On the motor shaft of a pallet stopper, a toothed pulley needs a guard at its open end to keep a 9 mm belt from walking off. The pulley is 18.34 mm across its teeth, and the belt's back runs at 20.7 mm diameter. From the tooth end, a thin spigot 13 mm in diameter stands out 2 mm and can be deformed at assembly. A cover lies 2.5 mm from the same face. Motor and pulley are lowered together through a window 27 mm wide. The belt only brushes the guard, in a dry housing, and 400 are needed a year.

A guard that the belt only brushes can be a flat ring. I cut it by laser from 1 mm 5052 sheet, which needs no turning and no tool.

The outside is 23 mm, so it stands 1.1 mm above the belt's back all round and still passes the 27 mm window with 2 mm a side. The bore is 13.1 mm, which slips over the 13 mm spigot and centres on it.

The thickness follows from the spigot. One millimetre of ring leaves one millimetre of spigot standing, enough to roll outward over the edge and hold the ring without screws. The ring and the rolled lip together stay inside the 2.5 mm to the cover.

The model, in FreeCAD:

```python
"""Pulley flange."""

import FreeCAD as App
import Part
from FreeCAD import Vector

RIM_D = 23
RIM_T = 1
STAKE_D = 13

bore = STAKE_D + 0.1
d = RIM_D
h = RIM_T

rim = Part.makeCylinder(d / 2, h)
result = rim.cut(Part.makeCylinder(bore / 2, h))
Part.show(result)
```
